- Carries the left feet of a scissor lift on a crawler's chassis.
- Datum: the chassis' flat top, at the middle axle and the left housing's inner face. Positions are (rearward, outward).
- M4 threads below: (−151.5, 15), (160, 15), (−60, 31.5), (60, 31.5), (−72, −7), (124, −7).
- The fixed pivot shaft ends in a shoulder 12.5 outward, 137 rearward and 22 up, with a 6 mm spigot 2 mm long and an M4 thread.
- A 12 mm sliding bush, 22 up, travels from 47 to 134.6 forward. The rail stops it 1 mm beyond each end. It reaches 5 mm outward from the shoulder's plane; a washer turns 5.25 mm from that plane.
- The lowered upper rail comes down to 50 mm above the datum, and to 42.4 mm when the bush is at its forward stop.
- Loads: about 100 N vertically at each foot, 450 N at a stop.
- Wet, gritty. 150 a year.

The rail needs a flat foot and an upright web, so it starts as 6061 T-bar, sawn to length. Milling then trims the outline and cuts slot and holes, where a solid block would mostly become chips.

The web is 5 mm thick with its inner face 12.5 mm outward. That matches the bush's length and leaves the washer 0.25 mm of play. It ends 40 mm up, 10 mm under the lowered upper rail. The forward stop sets this height: with the slot's play the bush gets 1.1 mm beyond its travel, and the upper rail sinks to 42.4 mm, which leaves 2.4 mm. A web of 43 mm would be 0.6 mm too high, and the two rails would meet before the slot's end stops the bush. The right rail's designer is asked for the same 40 mm, as the lift sinks equally far on that side.

The slot is 12.2 mm wide, and its round ends are the stops: 450 N on 12 × 5 mm is 7.5 MPa. The pivot hole is 6 mm and countersunk for an M4 screw, so the shaft's spigot locates and the screw only clamps.

The 5 mm foot has ears that reach the screws on both sides, and all six heads are sunk. Five 19 mm holes pierce the web.

CAD program (CadQuery, mm):

```python
"""Left lower rail."""

from math import cos, radians, sqrt
import cadquery as cq

CLEARANCE = {1.6: 1.8, 2: 2.4, 2.5: 2.9, 3: 3.4, 4: 4.5, 5: 5.5}
SUNK_HEAD = 2.24  # ISO 10642, head over thread
WHEEL_D = 100
AXLE_Z = WHEEL_D / 2
HALF_GAP, SIDE_W, SIDE_FRONT, SIDE_REAR, SIDE_TOP, SIDE_CORNER = 38, 30, -157, 167, 37, 6
EAR_R = 6.5
END_SCREWS = [(-151.5, SIDE_W / 2), (160, SIDE_W / 2)]
OUTER_EARS = [(-60, 31.5), (60, 31.5)]
INNER_EARS = [(-72, -7), (124, -7)]
STRIP_T = 5
PIVOT_X, PIVOT_Z, ARM_L, ARM_ANGLE, ARM_LOWEST = 137, 114, 275, 48, 9
SPAN = ARM_L * cos(radians(ARM_ANGLE))
STROKE = ARM_L * cos(radians(ARM_LOWEST)) - SPAN
SLIDER_X = PIVOT_X - SPAN
RAIL_Y = 50.5
RAIL_T = 5
SPIGOT_D = 6
SLOT_W = 12.2
OVERRUN = 1
RAIL_HOLES, RAIL_HOLE_D = range(-18, 107, 31), 19
RAIL_FRONT, RAIL_REAR, RAIL_TOP, RAIL_FOOT, RAIL_HOLE_Z = -146, 154, 132, 5, 117  # at the forward stop the upper rail passes 2.4 above the top
RAIL_Z = AXLE_Z + SIDE_TOP + STRIP_T


def side_plan(inner_fillet=3.5, outer_fillet=8.5):
    """The foot from above: the side housing's outline, with ears that also reach inward over the centre body."""
    c = SIDE_CORNER
    plan = cq.Workplane("XY").moveTo(SIDE_FRONT + c, 0)

    for x, y in INNER_EARS:
        plan = (
            plan.lineTo(x - EAR_R - inner_fillet, 0)
            .tangentArcPoint((x - EAR_R, -inner_fillet), relative=False)
            .lineTo(x - EAR_R, y)
            .tangentArcPoint((x + EAR_R, y), relative=False)
            .lineTo(x + EAR_R, -inner_fillet)
            .tangentArcPoint((x + EAR_R + inner_fillet, 0), relative=False)
        )

    plan = (
        plan.lineTo(SIDE_REAR - c, 0)
        .tangentArcPoint((SIDE_REAR, c), relative=False)
        .lineTo(SIDE_REAR, SIDE_W - c)
        .tangentArcPoint((SIDE_REAR - c, SIDE_W), relative=False)
    )

    for x, y in reversed(OUTER_EARS):
        # from the ear's centre to the fillet's centre
        reach = EAR_R + outer_fillet
        rise = SIDE_W + outer_fillet - y
        run = sqrt(reach**2 - rise**2)
        u, v = run * EAR_R / reach, rise * EAR_R / reach
        plan = (
            plan.lineTo(x + run, SIDE_W)
            .tangentArcPoint((x + u, y + v), relative=False)
            .tangentArcPoint((x - u, y + v), relative=False)
            .tangentArcPoint((x - run, SIDE_W), relative=False)
        )

    return (
        plan.lineTo(SIDE_FRONT + c, SIDE_W)
        .tangentArcPoint((SIDE_FRONT, SIDE_W - c), relative=False)
        .lineTo(SIDE_FRONT, c)
        .tangentArcPoint((SIDE_FRONT + c, 0), relative=False)
        .close()
    )


web = RAIL_Y - HALF_GAP
top = RAIL_TOP - RAIL_Z

foot = side_plan().extrude(RAIL_FOOT)

# The slot's ends are the lift's hard stops.
rail = (
    cq.Workplane("XZ", origin=(0, web, 0))
    .moveTo((RAIL_FRONT + RAIL_REAR) / 2, (RAIL_FOOT + top) / 2)
    .rect(RAIL_REAR - RAIL_FRONT, top - RAIL_FOOT)
    .moveTo(SLIDER_X - STROKE / 2, PIVOT_Z - RAIL_Z)
    .slot2D(STROKE + 2 * OVERRUN + SLOT_W, SLOT_W)
    .pushPoints([(x, RAIL_HOLE_Z - RAIL_Z) for x in RAIL_HOLES])
    .circle(RAIL_HOLE_D / 2)
    .extrude(-RAIL_T)
    .edges("|Y").edges(">Z").edges("<X").fillet(8)
    .edges("|Y").edges(">Z").edges(">X").fillet(30)
)

pivot_face = cq.Plane(
    origin=(PIVOT_X, web + RAIL_T, PIVOT_Z - RAIL_Z), xDir=(1, 0, 0), normal=(0, 1, 0)
)

part = (
    foot.union(rail)
    .copyWorkplane(cq.Workplane("XY", origin=(0, 0, RAIL_FOOT)))
    .pushPoints(END_SCREWS + OUTER_EARS + INNER_EARS)
    .cskHole(CLEARANCE[4], SUNK_HEAD * 4, 90)
    .copyWorkplane(cq.Workplane(pivot_face))
    .pushPoints([(0, 0)])
    .cskHole(SPIGOT_D, SUNK_HEAD * 4, 90)
)

# The left-hand piece is the mirror image of the right.
result = part.mirror("XZ")
```
